- Turns a pool pump's rising outlet by 90° into the level pressure line. Seen from the line side, the outlet leans 30° to the right as it rises.
- Datum: the point where both axes cross; mm.
- Pump side: a PVC sleeve with a spigot 30 long, 70.5 across at its tip and 71.1 at its root. The root lies 65.9 from the datum. Round the root stands a rim of 78.1 bore, 4.5 high. The joint is permanent.
- A loose nut of 78.6 bore and 99.8 outside sits at the sleeve. It must run back over this part until its rear face is 43 from the datum.
- Line side: PVC hose, 75 across, cemented 44 deep, its end 41 from the datum.
- 75 m³/h, 1.6 bar at most, chlorinated water at 30 °C.
- Some sites want an air vent here.
- 2,000 a year.

Both neighbours are PVC and both joints permanent, so the elbow is moulded in PVC and cemented.

On the pump side the leg is 78 across. It slips over the spigot for 30 and into the rim for 4.5, so it is held inside and out. It stays straight and plain down to 41 from the corner, which lets the nut run back its full way. A usual outside socket would block it.

On the line side a socket of 86 outside takes the hose 44 deep. It is moulded undersize and milled parallel to 75.2, as a drafted bore would leave the cement joint loose at the mouth.

The waterway is formed by two straight cores that meet at the mitre, so both can be drawn. Its wall is about 3.6 thick: 1.6 bar gives 0.16 × 35.4 / 3.6 = 1.6 MPa.

A small pad on the side is meant to be drilled for a vent. As drawn it lies about 30 below the top of the bore, so the air above it would stay. Before the elbow is made, the pad must move to the top: 31 from the corner along the line, and 30° round the line's axis from the stub toward the pad's present side, with its flanks along the mould's draw. Its dimple must become a cone, 6 across and 1.5 deep, as straight walls would lock in the mould there. A short hollow stub with cross ribs, closed to the water, continues the rising leg.

The model, in FreeCAD:

```python
"""Elbow."""

import FreeCAD as App
import Part
from FreeCAD import Vector
from math import cos, radians, tan

DRAFT = 0.6
SLOPE = tan(radians(DRAFT))
PORT_Y = 97.5
SOCKET_D = 75.2
LEAN = 30
ELBOW_HEIGHT = 2 * PORT_Y * cos(radians(LEAN))
OUTLET_FACE = 97.5
ELBOW_SEAT, SPIGOT_D, SPIGOT_END = 5.5, 70.5, 35.5
ELBOW_BEND, ELBOW_R, ELBOW_SOCKET_R, SOCKET_DEPTH = 41, 39, 43, 44

ORIGIN = Vector(0, 0, 0)
X, Y, Z = Vector(1, 0, 0), Vector(0, 1, 0), Vector(0, 0, 1)


def turned(*corners):
    """A solid about Z from the corners (r, z) of its section."""
    points = [Vector(r, 0, z) for r, z in corners]
    return Part.Face(Part.makePolygon(points + points[:1])).revolve(ORIGIN, Z, 360)


def rod(d, z0, z1):
    return Part.makeCylinder(d / 2, z1 - z0, Vector(0, 0, z0))


def peg(d, z0, z1):
    """A drafted boss or core pin, d across at z0 and narrowing toward z1."""
    return turned((0, z0), (d / 2, z0), (d / 2 - abs(z1 - z0) * SLOPE, z1), (0, z1))


def flare(d, z0, z1):
    """The same, d across at its narrow end z0."""
    return peg(d + 2 * abs(z1 - z0) * SLOPE, z1, z0)


def rib(r0, r1, thick, z0, z1):
    """A drafted rib along X, of this thickness at its root z0."""
    tip = thick / 2 - abs(z1 - z0) * SLOPE
    points = [
        Vector(r0, -thick / 2, z0),
        Vector(r0, thick / 2, z0),
        Vector(r0, tip, z1),
        Vector(r0, -tip, z1),
    ]
    return Part.Face(Part.makePolygon(points + points[:1])).extrude(Vector(r1 - r0, 0, 0))


def cement_socket(stop, mouth, bored):
    """Cored undersize with draft, then bored parallel."""
    return rod(SOCKET_D, stop, mouth) if bored else peg(SOCKET_D - 0.3, mouth, stop)


def elbow_bend(r):
    section = Part.Face(Part.Wire(Part.makeCircle(r, Vector(0, 0, ELBOW_BEND))))
    return section.revolve(Vector(0, -ELBOW_BEND, ELBOW_BEND), Vector(-1, 0, 0), 90)


def about_x(body, angle):
    return body.rotated(ORIGIN, X, angle)


def elbow_cores(bored=False):
    """The waterway as two straight cores that meet at the mitre, and the hollow of the stub."""
    r, end, mitre = ELBOW_R - 3.6, ELBOW_HEIGHT - OUTLET_FACE - ELBOW_SEAT, Vector(0, 1, 1)
    above_mitre = about_x(Part.makeBox(300, 300, 200, Vector(-150, -150, 0)), -45)
    level = (
        elbow_bend(r)
        .common(peg(2 * r - 0.2, ELBOW_BEND, -ELBOW_BEND))
        .common(above_mitre)
    )
    rising = level.mirror(ORIGIN, mitre).fuse(
        about_x(flare(SPIGOT_D + 0.15, end + ELBOW_SEAT - SPIGOT_END, end), 90)
    )
    socket = (
        level
        .fuse(cement_socket(0, SOCKET_DEPTH, bored).translated(Vector(0, 0, ELBOW_BEND)))
        .fuse(
            turned(
                (0, SOCKET_DEPTH - 2),
                (SOCKET_D / 2 - 1, SOCKET_DEPTH - 2),
                (SOCKET_D / 2 + 1, SOCKET_DEPTH),
                (0, SOCKET_DEPTH),
            ).translated(Vector(0, 0, ELBOW_BEND))
        )
    )
    web = rib(-30, 30, 3.2, -10, 50)
    stub = (
        about_x(peg(52, 50, -10), -90)
        .cut(elbow_bend(ELBOW_R))
        .cut(about_x(web, -90))
        .cut(about_x(web.rotated(ORIGIN, Z, 90), -90))
    )
    return socket, rising, stub


bored = True

end, r, mouth = ELBOW_HEIGHT - OUTLET_FACE - ELBOW_SEAT, ELBOW_SOCKET_R, ELBOW_BEND + SOCKET_DEPTH
elbow = (
    elbow_bend(ELBOW_R)
    .fuse(about_x(rod(2 * ELBOW_R, ELBOW_BEND, end), 90))
    .fuse(about_x(rod(59, -20, 50).rotated(ORIGIN, Z, 180), -90))
    .fuse(
        turned(
            (0, ELBOW_BEND - 3),
            (r - 1, ELBOW_BEND - 2.5),
            (r, ELBOW_BEND - 1.5),
            (r, mouth - 1),
            (r - 1, mouth),
            (0, mouth),
        )
    )
)

# pad, drilled on site if a vent is wanted; it must first move to the top of the bore
pad = flare(10, ELBOW_R + 1, 0).rotated(ORIGIN, Y, -90).translated(Vector(0, -15, 6))
dimple = peg(6, ELBOW_R + 1, ELBOW_R - 0.5).rotated(ORIGIN, Y, -90).translated(Vector(0, -15, 6))
elbow = elbow.fuse(pad).cut(dimple)

for core in elbow_cores(bored):
    elbow = elbow.cut(core)

result = elbow.removeSplitter()
Part.show(result)
```
